Turning 33° each way in transformer oil at up to 100 °C, this insulating carrier of a 35 kV tap changer moves three pairs of live contact plates, 120° apart, on an earthed steel spindle, 19.8 mm across and knurled where the carrier grips it, that ends 42 mm below the tank cover. With depths from the cover and radii from the axis, each plate has a tail 24 mm wide from radius 71.5 mm and a 6 mm pin at 92 mm, and the two plates rest 3.25 mm either side of depth 103.5 mm. From radius 98 mm the plates widen to 47 mm and grip fixed blades, 3 mm thick and centred on that depth, whose tips reach in to radius 101 mm. Below depth 81 mm the surrounding body opens to 219 mm across, but for walls midway between the pairs, 30 mm wide at their inner ends, that reach in to radius 80 mm. The surrounding body's bore is 136 mm from depth 81 to 56, 103 mm up to 35 and 42 mm up to its floor at 10, with fixed 6° stop ribs, 62 mm deep at their tips and from radius 55 mm outward, 39° either side of each pair's middle; it must bear 10 N m there, weigh little, and 5,000 are made a year.

The spindle is earthed and the plates are live, so the part between them must insulate and still carry 10 N m. It is pressed from BMC directly over the spindle, which saves a joint and fixes the angle.

A hollow cup 136 mm across, with a 7 mm wall and six ribs on its floor, carries the load out with little mass. The shaft keeps 6 mm of resin round the steel. Three arms end at 97.5 mm radius. Each has a channel 24.6 mm wide on both faces, whose 6 mm walls drive the plates and keep them from swivelling. The 6.5 mm web between the channels carries the plates at their given spacing and has a 6.3 mm hole for the pin.

On the cup's side toward the cover, three 6° lugs meet the stop ribs. If one pair alone touches, it carries about 170 N.

The model, in build123d:

```python
"""Rotor. Z = 0 is the tank cover's underside and +Z runs down into the oil, so the model stands upside down.

The spindle is drawn with +Z up, and turned over where it is cut out of the rotor.
"""

from math import radians, sin, tan
from build123d import *

DRAFT = 1
SLOPE = tan(radians(DRAFT))
PHASES = 3
BLADE_T = 3
BLADE_Z = 102
WALL = 6
BORE_D = 20
THRUST_H = 1
RETAINER_D = 4
RETAINER_R = 9
RETAINER_Z = 5
STOP_R, STOP_Z, STOP_ANGLE = 55, 60, 6
CUP_R, CUP_WALL, CUP_Z, CUP_TAPER = 68, 7, 112, 3
CUP_EDGE_Z, CUP_MID_Z = 71, 67
RECESS_R, RECESS_Z = 17.5, 51
RIBS, RIB_W = 6, 6.5
SHAFT_R, SHAFT_Z, SPINDLE_Z = 16, 12, 42
ARM_W, ARM_R, ARM_DEEP = 37, 97.5, 17
TAIL_W = 24
PLATE_PLAY = 0.3
BEAD_DEEP = 3
DIMPLE_DEEP = 1.25
CONTACT_Z = BLADE_Z + BLADE_T / 2
JAW = BLADE_T / 2 + BEAD_DEEP  # from the blades' middle plane to either plate
WEB_T = 2 * (JAW - DIMPLE_DEEP)
PIN_R = 92
PIN_HOLE = 6.3
PLUG_BORE = 16
JOURNAL_D, STEM_D, SPINDLE_H = BORE_D - 0.2, PLUG_BORE - 0.1, 70
SPINDLE = [(0, -SPINDLE_Z), (JOURNAL_D / 2 - 1, -SPINDLE_Z), (JOURNAL_D / 2, 1 - SPINDLE_Z), (JOURNAL_D / 2, THRUST_H),
           (STEM_D / 2, THRUST_H), (STEM_D / 2, SPINDLE_H - 2), (STEM_D / 2 - 1, SPINDLE_H), (0, SPINDLE_H)]
LOCK_Z, LOCK_W, LOCK_D = 29, 4, 16  # the groove that locks the spindle in the rotor
END_FLOAT = 0.3
GROOVE_D, GROOVE_W = 2 * (RETAINER_R - END_FLOAT) - RETAINER_D, RETAINER_D + 2 * END_FLOAT
GUIDE_H = 62
GUIDE_SEAT = 5
HANDLE_W = 22
HANDLE_T = 4
FORK_W, FORK_H = HANDLE_T + 0.25, GUIDE_H - HANDLE_W / 2
FORK_TILT = 1  # degrees, of the floor of the slot across the spindle's outer end


def outline(corners):
    """A face through corners (x, y), or (x, y, radius) where they are rounded."""
    with BuildSketch() as face:
        Polygon(*[corner[:2] for corner in corners], align=None)
        for x, y, radius in [corner for corner in corners if len(corner) == 3]:
            fillet(face.vertices().sort_by_distance((x, y, 0))[0], radius)
    return face.sketch


def both_sides(half):
    """Corners on the +y side, with their mirror images."""
    return [(x, -y, *radius) for x, y, *radius in half] + half[::-1]


def hanging(sketch, top, bottom, taper=DRAFT):
    """A sketch extruded from top down to bottom, with draft."""
    with BuildPart() as prism:
        extrude(sketch, amount=top - bottom, taper=taper)
        mirror(about=Plane.XY.offset(top / 2), mode=Mode.REPLACE)
    return prism.part


def wedge(apex, angle, start, end):
    """The stretch from x = start to end of a wedge that opens along +x from x = apex."""
    return outline(both_sides([(x, (x - apex) * tan(radians(angle / 2))) for x in (start, end)]))


def stop_outline(root_z, start, end):
    """The root of a drafted stop whose flanks are radial where it meets its mate."""
    return wedge(-abs(STOP_Z - root_z) * SLOPE / sin(radians(STOP_ANGLE / 2)), STOP_ANGLE, start, end)


def make_ring(bore, outside, thick):
    with BuildPart() as ring:
        with BuildSketch():
            Circle(outside / 2)
            Circle(bore / 2, mode=Mode.SUBTRACT)
        extrude(amount=thick)
    return ring.part


def make_spindle():
    with BuildPart() as spindle:
        with BuildSketch(Plane.XZ):  # the end in the rotor is knurled, which is not modelled
            add(outline(SPINDLE))
        revolve(axis=Axis.Z)
        with Locations((0, 0, -LOCK_Z)):
            add(make_ring(LOCK_D, BORE_D, LOCK_W), mode=Mode.SUBTRACT)
        with Locations((0, 0, -RETAINER_Z - GROOVE_W / 2)):
            add(make_ring(GROOVE_D, BORE_D, GROOVE_W), mode=Mode.SUBTRACT)
        with BuildSketch(Pos(-STEM_D / 2, 0, FORK_H) * Rot(0, FORK_TILT, 0)):
            Rectangle(2 * JOURNAL_D, FORK_W)
        extrude(amount=HANDLE_W, mode=Mode.SUBTRACT)
        with Locations(Pos(0, 0, GUIDE_H) * Rot(90, 0, 0)):
            Hole(GUIDE_SEAT / 2)
    return spindle.part


floor_r = CUP_R - CUP_WALL - CUP_TAPER
with BuildPart() as rotor:
    with BuildSketch(mode=Mode.PRIVATE) as arms:
        with PolarLocations(0, PHASES):
            add(outline(both_sides([(CUP_R - WALL, ARM_W / 2), (ARM_R, ARM_W / 2, 1)])))
    add(hanging(arms.sketch, CUP_Z, CUP_Z - ARM_DEEP))
    with BuildSketch(Plane.XY.offset(CUP_Z - ARM_DEEP)):
        with PolarLocations(ARM_R, PHASES):
            Rectangle(ARM_R, TAIL_W + 2 * PLATE_PLAY)
    extrude(amount=CONTACT_Z - WEB_T / 2 - CUP_Z + ARM_DEEP, taper=DRAFT, mode=Mode.SUBTRACT)
    with BuildSketch(Plane.XZ):  # cup, recess and shaft
        add(outline([
            (0, SHAFT_Z), (SHAFT_R, SHAFT_Z, 2), (SHAFT_R + 0.6, SPINDLE_Z - 2, 3),
            (RECESS_R + WALL - 1, RECESS_Z - 1, 5), (RECESS_R + WALL, CUP_MID_Z - WALL, 3),
            (CUP_R - CUP_TAPER, CUP_EDGE_Z - WALL, 3), (CUP_R, CUP_Z), (CUP_R - CUP_WALL, CUP_Z),
            (floor_r, CUP_EDGE_Z, 2), (RECESS_R, CUP_MID_Z, 1), (RECESS_R - 1, RECESS_Z, 8), (0, RECESS_Z)]))
    revolve(axis=Axis.Z)
    with BuildSketch(mode=Mode.PRIVATE) as channels:  # of the outer plates
        with PolarLocations(ARM_R, PHASES):
            Rectangle(ARM_R, TAIL_W + 2 * PLATE_PLAY)
        Circle(CUP_R, mode=Mode.SUBTRACT)
    add(hanging(channels.sketch, CUP_Z, CONTACT_Z + WEB_T / 2), mode=Mode.SUBTRACT)
    floor = Plane((RECESS_R, 0, CUP_MID_Z - 0.4), x_dir=(floor_r - RECESS_R, 0, CUP_EDGE_Z - CUP_MID_Z), z_dir=(0, 1, 0))
    with BuildSketch(floor):  # half-round ribs along the dished floor
        add(outline([(1, 0), (floor_r - RECESS_R + 2, 0), (floor_r - RECESS_R + 2, RIB_W / 2), (1, RIB_W / 2, 3)]))
    rib = revolve(axis=Axis(floor.origin, floor.x_dir), mode=Mode.PRIVATE)
    with PolarLocations(0, RIBS):
        add(rib)
    with BuildSketch(mode=Mode.PRIVATE) as lugs:  # stop lugs
        with PolarLocations(0, PHASES):
            add(stop_outline(CUP_MID_Z, STOP_R - WALL, STOP_R + WALL))
    add(hanging(lugs.sketch, CUP_MID_Z, STOP_Z - 2))
    with Locations((0, 0, CONTACT_Z)), PolarLocations(PIN_R, PHASES):
        Cylinder(PIN_HOLE / 2, WEB_T, mode=Mode.SUBTRACT)
    add(make_spindle(), rotation=(180, 0, 0), mode=Mode.SUBTRACT)

result = rotor.part
```
